- Carries a battery pack beside a drone's body.
- Datum: centre of its underside; x points away from the aircraft.
- Pack: 14.7 kg, long side along y, put in from above. 334 x 134 mm at the top, 323 x 123 mm below a step 85 mm up. It stands at z = 36.
- A socket on the holder's top face, z = 251, at (−92, 0), takes the pack's plug, so the pack may shift by 0.5 mm at most. M4 holes at (−92, ±46); two 14 mm leads go down at y = ±18.
- Catch, also at z = 251: M4 holes at (±34, −189).
- Supports: a 31.75 mm skid tube under the floor with M5 holes at (−44, ±66), and a sheet-metal foot on the top face with M5 holes at (−152, ±52).
- Hard landing: 430 N. Wet, hosed.
- 40,000 a year.

Socket, catch and guides must agree to half a millimetre, so I make them one moulding in PA6-GF30. It is a box with 3 mm walls under a rim 4 mm thick. The rim carries socket and catch, and runs out on the inner side into a shelf that bolts under the metal foot. Gussets below the shelf take the bending.

Tall ribs beside the corners follow the pack's foot, step and body with 0.4 mm of play, and flare open over the top 22 mm or so to lead it in. The four on the long sides stand where the pack's corners already curve away, so their flat faces stand 1.1 to 1.4 mm further in, which leaves 0.4 mm at the edge nearest to the pack: ribs merely set in by 1 mm would leave 0.53 mm at the step and 0.8 mm near the top, more than the 0.5 mm allowed. Three ribs on the floor lift it to z = 36, and water leaves through two large openings between them. The outer ribs run from wall to wall and shut off both ends of the floor, where water would stand 33 mm deep, right up to the pack. So each end has an opening of its own, 60 x 20 mm at (10, ±145).

Each long side has a window of 296 x 80 mm between posts. It saves plastic and lets the pack's heat out, at the cost of a slide on each side.

The part in build123d (millimetres):

```python
"""Pack holder. x points away from the aircraft."""

import math
from build123d import *

FRAME_TOP = 750
DECK_T = 4.76
PACK_Z = 540
PACK_H = 262
PACK_SIZE = (334, 134)
PACK_R = 24
PACK_STEP = 85
PACK_LID_H = 22
SOCKET_OFFSET = 92
SOCKET_SCREW_X = 46
POLE_X = 18
CATCH_OFFSET = 189
CATCH_SCREW_X = 34
HOLDER_X = 377
HOLDER_Z = 141
HOLDER_H = 251
HOLDER_SIZE = (156, 354)
HOLDER_RIM = (178, 404)
HOLDER_WALL, HOLDER_RIM_T, HOLDER_WINDOW, HOLDER_WINDOW_Z = 3, 4, (296, 80), 76
HOLDER_PLAY, HOLDER_GUIDE_T, HOLDER_LEAD = 0.4, 6, 22
SHELF_X, SHELF_W, SHELF_BOLT_X, SHELF_BOLT_Y, SKID_BOLT_Y = 214, 170, 225, 52, 66
GEAR_X = 356
GEAR_LEAN = 13
FOOT_Z = 24
SKID_D = 31.75
MAIN_D = 14
DRAFT = 1
CLEAR = {3: 3.4, 4: 4.5, 5: 5.5, 6: 6.6, 8: 9}
SIDES = (1, -1)
CUT, KEEP = Mode.SUBTRACT, Mode.INTERSECT
Z = Vector(0, 0, 1)


def tan(angle):
    return math.tan(math.radians(angle))


def both_sides(half):
    """A whole outline from its right half."""
    return [*half, *[(-p[0], *p[1:]) for p in reversed(half)]]


def rounded(w, h, r=0, at=((0, 0),)):
    with BuildSketch() as sketch:
        with Locations(*at):
            RectangleRounded(w, h, r) if r else Rectangle(w, h)
    return sketch.sketch


def discs(d, at=((0, 0),)):
    with BuildSketch() as sketch:
        with Locations(*at):
            Circle(d / 2)
    return sketch.sketch


def outline(points):
    """A polygon; a third number rounds that corner."""
    turn = sum(a[0] * b[1] - a[1] * b[0] for a, b in zip(points, [*points[1:], points[0]]))
    with BuildSketch() as sketch:
        Polygon(*[tuple(p[:2]) for p in points[::1 if turn > 0 else -1]], align=None)
        for p in points:
            if len(p) > 2:
                fillet(sketch.vertices().sort_by_distance((p[0], p[1], 0))[0], p[2])
    return sketch.sketch


FLAT, ACROSS_X, ACROSS_Y = Location(), Plane.YZ.location, Plane.XZ.location


def pad(sketch, z0, z1, draft=0, mode=Mode.ADD, on=FLAT):
    """Extrudes a sketch from z0 to z1, narrowing by the draft as it goes."""
    with BuildPart() as feature:
        extrude(sketch, amount=abs(z1 - z0), dir=Z, taper=draft)
        if z1 < z0:
            mirror(about=Plane.XY, mode=Mode.REPLACE)
    add(on * Pos(0, 0, z0) * feature.part, mode=mode)


DECK_TOP = FRAME_TOP + DECK_T


def gear_point(side, y, z):
    return Vector(side * (GEAR_X - (z - FOOT_Z) * tan(GEAR_LEAN)), y, z)


CASE_H = PACK_H - PACK_LID_H
PACK_DRAFT, PACK_LEDGE = 0.6, 4
PACK_SEAT = DECK_TOP - PACK_Z  # the level of socket and catch, above the pack's floor
SKID_TOP_Z = HOLDER_Z - SKID_D / 2
SKID_BOLTS = [(gear_point(1, 0, SKID_TOP_Z).X - HOLDER_X, s * SKID_BOLT_Y) for s in SIDES]
SHELF_BOLTS = [(SHELF_BOLT_X - HOLDER_X, s * SHELF_BOLT_Y) for s in SIDES]
HOLDER_FITTINGS = [(-SOCKET_OFFSET, s * SOCKET_SCREW_X) for s in SIDES] + [(s * CATCH_SCREW_X, -CATCH_OFFSET) for s in SIDES]
HOLDER_NECK = HOLDER_H - HOLDER_RIM_T


def shelf_under(x):
    """The underside of the rim along the holder's inner side, drafted toward the shelf's edge."""
    return HOLDER_NECK - (x + HOLDER_X - SHELF_X - 0.3) * tan(PACK_DRAFT)


def holder_window(side, mode):
    pad(rounded(*HOLDER_WINDOW, 6, [(0, HOLDER_WINDOW_Z + 3)]), side * HOLDER_SIZE[0] / 2, side * (HOLDER_SIZE[0] / 2 - 12), DRAFT, mode, ACROSS_X)


def holder_guide(past=0):
    """A rib beside a corner, with x from the centre of the pack's corner radius: it follows the pack's foot, step and body, set in for the corner's curve if it stands past that centre."""
    flank_draft = 0.5

    def reach(z, inset):
        r, height = PACK_R - inset - (CASE_H - z) * tan(PACK_DRAFT), HOLDER_H - PACK_SEAT + z
        edge = max(0, past - HOLDER_GUIDE_T / 2 + (height - HOLDER_WALL) * tan(flank_draft))  # where the rib comes nearest to the pack
        return math.sqrt(r ** 2 - edge ** 2) + HOLDER_PLAY, height

    def wall(z):
        return PACK_R + 6 - (HOLDER_H - z) * tan(PACK_DRAFT), z

    floor = PACK_SEAT - HOLDER_H + HOLDER_WALL
    with BuildPart() as guide:
        pad(rounded(100, HOLDER_GUIDE_T), HOLDER_WALL, HOLDER_H, flank_draft)
        pad(outline([reach(floor, PACK_LEDGE), reach(PACK_STEP - 16, PACK_LEDGE), reach(PACK_STEP - 2, 0), reach(PACK_SEAT - HOLDER_LEAD, 0),
                     wall(HOLDER_H), wall(HOLDER_WALL)]), -HOLDER_GUIDE_T, HOLDER_GUIDE_T, mode=KEEP, on=ACROSS_Y)
    return guide.part


(w, length), shelf = HOLDER_SIZE, SHELF_X - HOLDER_X
rim_x, rim_y = HOLDER_RIM[0] / 2, HOLDER_RIM[1] / 2
rim = outline([(rim_x, -rim_y, 10), (rim_x, rim_y - 10, 10), (-rim_x, rim_y - 10, 10), (-rim_x, SHELF_W / 2, 8), (shelf, SHELF_W / 2, 6),
               (shelf, -SHELF_W / 2, 6), (-rim_x, -SHELF_W / 2, 8), (-rim_x, -rim_y, 10)])
with BuildPart() as holder:
    pad(rounded(w - 8, length - 6, 12), HOLDER_NECK, 0, PACK_DRAFT)
    pad(rim, HOLDER_H, HOLDER_NECK, 3)
    pad(rounded(5.5, length + 4, at=[(x, 0) for x in (-56, -32, 32, 56)]), HOLDER_NECK, 6, 0.5)  # ribs down the ends
    for x in (-20, 20):  # gussets under the rim
        pad(outline(both_sides([(length / 2 - 5, HOLDER_NECK - 34), (rim_y - 13, HOLDER_NECK)])), x - 1.2, x + 1.2, on=ACROSS_X)
    for s in SIDES:  # posts, sill and sloping band of each long side
        side = Rot(0, 0, 90 - 90 * s) * ACROSS_X
        posts = [(v * (HOLDER_WINDOW[0] / 2 + 8), HOLDER_NECK / 2 + 1) for v in SIDES]
        pad(rounded(3, HOLDER_NECK, at=posts), w / 2 - 8, w / 2 + 1, DRAFT, on=side)
        pad(rounded(HOLDER_WINDOW[0] + 16, 3, at=[(0, 4), (0, 30)]), w / 2 - 8, w / 2, DRAFT, on=side)
        top = HOLDER_WINDOW_Z + HOLDER_WINDOW[1] / 2
        band = outline([(s * (w / 2 - 7), top + 6), (s * (w / 2 - 0.5), top + 6.3), (s * (w / 2 - 0.5), top + 9), (s * (w / 2 - 7), top + 44)])
        pad(band, -HOLDER_WINDOW[0] / 2, HOLDER_WINDOW[0] / 2, on=ACROSS_Y)  # it ends short of the posts
    with BuildPart():
        pad(outline([(shelf + 0.3, HOLDER_NECK), (5 - w / 2, HOLDER_NECK), (5 - w / 2, shelf_under(5 - w / 2))]), -SHELF_W, SHELF_W, on=ACROSS_Y)
        pad(rim, HOLDER_H, HOLDER_NECK - 2, 3, KEEP)
    with BuildPart():  # gussets under the shelf
        pad(rounded(4, 200, at=[(v * y, HOLDER_NECK) for v in SIDES for y in (34, SHELF_W / 2 - 6)]), 6 - w / 2, shelf, 0.6, on=ACROSS_X)
        pad(outline([(6 - w / 2, HOLDER_NECK + 1), (shelf + 3, HOLDER_NECK + 1), (shelf + 3, HOLDER_NECK - 22), (6 - w / 2, HOLDER_NECK - 90)]), -SHELF_W, SHELF_W, mode=KEEP, on=ACROSS_Y)
    pad(rounded(w - 8 - 2 * HOLDER_WALL, length - 6 - 2 * HOLDER_WALL, 9), HOLDER_H, HOLDER_WALL, PACK_DRAFT, CUT)
    pad(rounded(w - 16, 3, at=[(0, y) for y in (-120, 0, 120)]), HOLDER_WALL, HOLDER_H - PACK_SEAT, 0.6)  # a pack stands on these
    past = 9  # beyond the window, where the pack's corner has begun
    guide, side_guide = holder_guide(), holder_guide(past)
    for u in SIDES:
        for v in SIDES:
            corner = Pos(u * (PACK_SIZE[1] / 2 - PACK_R), v * (PACK_SIZE[0] / 2 - PACK_R))
            add(corner * Rot(0, 0, 90 * v) * guide)
            add(corner * Pos(0, past * v) * Rot(0, 0, 90 - 90 * u) * side_guide)
    pad(rounded(14, 4.5, 1.5, [(s * 28, rim_y - 22) for s in SIDES]), HOLDER_H, HOLDER_H + 22, 2)  # lead-in horns
    for s in SIDES:
        holder_window(s, CUT)
    pad(rounded(60, 84, 10, [(10, s * 60) for s in SIDES]), 0, HOLDER_WALL, mode=CUT)  # drains
    pad(rounded(60, 20, 6, [(10, s * 145) for s in SIDES]), 0, HOLDER_WALL, mode=CUT)  # drains of the ends, which the outer ribs shut off
    pad(discs(CLEAR[5], SKID_BOLTS), 0, HOLDER_WALL, mode=CUT)
    pad(discs(CLEAR[5], SHELF_BOLTS), HOLDER_NECK - 1, HOLDER_H, mode=CUT)
    pad(discs(MAIN_D + 2, [(-SOCKET_OFFSET, s * POLE_X) for s in SIDES]), HOLDER_NECK - 1, HOLDER_H, 2, CUT)  # for the socket's leads
    pad(discs(CLEAR[4], HOLDER_FITTINGS), HOLDER_NECK - 1, HOLDER_H, mode=CUT)

result = holder.part
```
